This is the floor of a small robot's turret. It holds the turning servo and joins two side plates to the bearing drum below. Positions are from the turning axis, x to the rear; heights are from the top face.

- Servo, shaft down on the axis: case 40.7 x 19.7 mm, centred at x 10. Its tabs lie on top, with M3 x 10 screws on 49 x 10. A rib under each tab is 2 wide and 1 high, 50 over both.
- Side plates: inner faces 61 apart, two M4 x 12 screws each at x -7 and 23, height -6. The left plate also needs two 3 x 6 dowels at x -1 and 17, standing out 1.8.
- Drum top at -12: three M4 screws at radius 26 (60, 180 and 300 degrees from the rear), and two 3 mm dowels rising 3 mm at radius 24.6 (120 and 240 degrees).
- Fixed screw heads rise to -11.4 within radius 11.2.
- Loads: 1.27 N m of torque, 1.2 N m of tilt.
- 1,000 a year.

Side plates screw into the edges, so the deck must be thick enough for M4 threads. I rout it from 12.7 mm PVC sheet and face it to the 12 mm between servo and drum. That leaves 4 mm of plastic above and below each edge thread. The threads are 10 mm deep, and all holes in the edges are drilled in a jig.

The window is 41.1 x 20.1 mm, 0.2 mm clear of the case on each side, so it locates the servo. Notches at both ends, 51 mm over both, clear the ribs; without them the tabs would rock. The tab screws thread straight into the deck.

A recess underneath, 24 mm across and 2 deep, clears the fixed screw heads by 1.4 mm. The drum's dowels enter close holes 3.5 mm deep. The sides are straight where the plates bear, and the front and rear are bowed to reach round the front drum screw and the rear servo tab.

CAD program (CadQuery, mm):

```python
"""Deck. z runs up from its underside; the top face, from which the brief gives heights, is at z = 12."""

from math import cos, radians, sin
import cadquery as cq

SHOULDER = (-7, 105)  # x from the turning axis; height, like DECK_TOP and DECK_Z, from the underside of the robot's foot
THICK = 12
INSIDE_R = 1.6  # inside corners, for a 3 mm cutter
LEAD_IN = 0.3
M4_PIVOT = 4.1
DOWEL_PRESS = 2.97
DOWEL_FIT = 3.02
DOWEL_SPARE = 0.5
CHEEK_DOWEL = 6
SERVO_L, SERVO_W, SERVO_OFFSET = 40.7, 19.7, 10
SERVO_RIB_SPAN = 50
SERVO_PITCH = (49, 10)
SERVO_WINDOW = (SERVO_L + 0.4, SERVO_W + 0.4)  # locates the case
SERVO_NOTCHES = (SERVO_RIB_SPAN + 1, 2 * INSIDE_R)  # in both ends of the window: they clear the ribs, so that the tabs lie flat
DRUM_SCREW_R = 26
DRUM_DOWEL_R, DRUM_DOWEL_OUT = 24.6, 3
DECK_HALF, DECK_FRONT, DECK_REAR, DECK_TOP = 30.5, -32, 42, 61
DECK_RELIEF_D, DECK_RELIEF = 24, 2  # clears the fixed screw heads
DECK_THREAD, DECK_PILOT = 10, 12.5  # depths of the M4 holes in the edges
DECK_Z = DECK_TOP - THICK
DRUM_SOCKET = DRUM_DOWEL_OUT + DOWEL_SPARE
CHEEK_FRONT = -7
CHEEK_REAR = 35.5
CHEEK_FOOT = DECK_Z - SHOULDER[1]
CHEEK_SCREWS = [(x, CHEEK_FOOT + THICK / 2) for x in (0, 30)]
CHEEK_DOWELS = [(x, CHEEK_FOOT + THICK / 2) for x in (6, 24)]  # left cheek only
CHEEK_DOWEL_OUT = 1.8


def polar(radius, angle):
    return (radius * cos(radians(angle)), radius * sin(radians(angle)))


SERVO_HOLES = [(SERVO_OFFSET + i * SERVO_PITCH[0] / 2, j * SERVO_PITCH[1] / 2) for i in (-1, 1) for j in (-1, 1)]
DRUM_DOWELS = [polar(DRUM_DOWEL_R, a) for a in (120, 240)]
DRUM_HOLES = [polar(DRUM_SCREW_R, a) for a in range(60, 360, 120)]
DECK_EDGE_X, DECK_DOWEL_X = ([SHOULDER[0] + x for x, _ in places] for places in (CHEEK_SCREWS, CHEEK_DOWELS))
DECK_SOCKET = CHEEK_DOWEL - CHEEK_DOWEL_OUT + DOWEL_SPARE


def edge_holes(diameter, depth, xs, side):
    """Blind holes into the edge at y = side * DECK_HALF, at mid-thickness."""
    return (
        cq.Workplane("XZ", origin=(0, side * DECK_HALF, 0))
        .pushPoints([(x, THICK / 2) for x in xs])
        .circle(diameter / 2)
        .extrude(side * depth)
    )


def servo_window():
    plane = cq.Workplane("XY", origin=(SERVO_OFFSET, 0, 0))
    window = plane.rect(*SERVO_WINDOW).extrude(THICK).edges("|Z").fillet(INSIDE_R)
    notches = cq.Workplane("XY", origin=(SERVO_OFFSET, 0, 0)).slot2D(*SERVO_NOTCHES).extrude(THICK)
    return window.union(notches)


def drum_sockets():
    """Fitting holes with a lead-in, from the underside."""
    r = DOWEL_FIT / 2
    socket = (
        cq.Workplane("XZ")
        .polyline([(0, 0), (r + LEAD_IN, 0), (r, LEAD_IN), (r, DRUM_SOCKET), (0, DRUM_SOCKET)])
        .close()
        .revolve(360, (0, 0), (0, 1))
    )
    return cq.Workplane("XY").pushPoints(DRUM_DOWELS).eachpoint(lambda loc: socket.val().moved(loc))


def make_deck():
    front, rear = SHOULDER[0] + CHEEK_FRONT, SHOULDER[0] + CHEEK_REAR
    deck = (
        cq.Workplane("XY")
        .moveTo(front, DECK_HALF)
        .threePointArc((DECK_FRONT, 0), (front, -DECK_HALF))
        .lineTo(rear, -DECK_HALF)
        .threePointArc((DECK_REAR, 0), (rear, DECK_HALF))
        .close()
        .extrude(THICK)
        .cut(servo_window())
        .cut(cq.Workplane("XY").circle(DECK_RELIEF_D / 2).extrude(DECK_RELIEF))
    )
    deck = deck.faces(">Z").workplane(origin=(0, 0, 0)).pushPoints(DRUM_HOLES).hole(M4_PIVOT)
    deck = deck.faces(">Z").workplane(origin=(0, 0, 0)).pushPoints(SERVO_HOLES).hole(3)
    deck = deck.cut(drum_sockets())
    deck = deck.cut(edge_holes(DOWEL_PRESS, DECK_SOCKET, DECK_DOWEL_X, -1))
    for side in (1, -1):
        deck = deck.cut(edge_holes(4, DECK_THREAD, DECK_EDGE_X, side))
        deck = deck.cut(edge_holes(3.3, DECK_PILOT, DECK_EDGE_X, side))
    return deck


result = make_deck()
```
